Grit that falls into a prosthetic finger's knuckle must not reach the greased nut behind it. This part closes the nut's bore where it opens into the fork that holds the finger.

- Datum: the knuckle axis, with height measured toward the palm side.
- The fork's floor is a flat face, 11.2 mm wide, from −8.5 to +8 mm in height.
- In it opens an 8 mm bore centred at +1 mm, with a 5.1 mm slot running from it to the top edge.
- A steel link, 1.5 mm thick, passes through the slot. It slides in and out and rocks; its lower edge comes down to +3.4 mm, and rises to +5 mm when the finger is about half closed. Along the link runs a slot, 2.7 mm high, which lets a knocked finger fold; it reaches through the floor until the finger is about four-fifths closed.
- With the finger open, the nut comes within 0.3 mm of the floor from behind.
- The turning finger passes 0.4 mm in front of the floor. In its middle it has a slot for the link, 1.8 mm wide.
- Only dirt and sweat load it.
- 600 a year are needed.

With 0.4 mm between floor and finger, only a film fits. Polyester 0.2 mm thick leaves 0.2 mm for the finger, and it stands up to sweat and grease. The outline is laser-cut, which needs no tool, and the film is glued to the floor.

It is 10.8 mm wide, so it drops between the fork's cheeks with 0.2 mm a side, and it reaches from −7 to +8 mm. That leaves 1.4 mm of glued face on either side of the 8 mm bore and 4 mm below it.

The link needs a way through. The slit for it starts at +3.1 mm, 0.3 mm under the link's lowest position, and is open at the top, so the film slips over a link that is already pinned in place.

A plain slit 1.7 mm wide would leave 0.1 mm on each side of the link and wipe coarse grit off its sides, but it wouldn't keep such grit from the nut. With the finger about half closed, the link's lower edge stands at +5 mm, which would leave a hole 1.7 mm wide and 1.9 mm high under it. With the finger open, the link's own slot would leave another, 1.7 mm wide and 2.7 mm high. So the slit is 2.5 mm wide and closed with soft nylon bristles, 0.08 mm thick. They lie side by side in one layer on the back of the film, glued in a band 1 mm wide along each side of the slit, and their tips meet in its middle, under the link and through its slot. The link bends them aside, and they fit beside it in the finger's slot, which leaves 0.15 mm a side. Slit and bands take 4.5 mm of the 5.1 mm slot in the floor. With their glue the bristles are 0.1 mm thick, so they stay 0.2 mm clear of the nut, and the film still slips in between floor and finger with 0.1 mm to spare. Fine dust can still pass. The model below shows the bristles as one flat layer, as they lie without the link.

CAD program (CadQuery, mm):

```python
"""Bore shield. A film on the floor of the clevis. It covers the nut's bore, and bristles close its slit round the link.

Drawn flat, with its origin on the floor: y is the height from the knuckle axis, and z points toward the finger."""

import cadquery as cq

KNUCKLE_R = 8
SLIT_W, BRISTLE_BAND, BRISTLE_T = 2.5, 1, 0.1  # the bristles' glued band on each side of the slit, and their thickness with glue
SHIELD_T, SHIELD_W, SHIELD_Z, SHIELD_SLIT_Z = 0.2, 10.8, (-7, KNUCKLE_R), 3.1


def block(width, y, z):
    """A box centred on x, between pairs of y and z coordinates."""
    return cq.Workplane("XY", origin=(0, y[0], z[0])).box(
        width, y[1] - y[0], z[1] - z[0], centered=(True, False, False)
    )


slit_y = (SHIELD_SLIT_Z, SHIELD_Z[1])

result = (
    block(SHIELD_W, SHIELD_Z, (0, SHIELD_T))
    .cut(block(SLIT_W, slit_y, (0, SHIELD_T)))
    .union(block(SLIT_W + 2 * BRISTLE_BAND, slit_y, (-BRISTLE_T, 0)))  # nylon bristles, whose tips meet in the slit's middle, as one layer
)
```
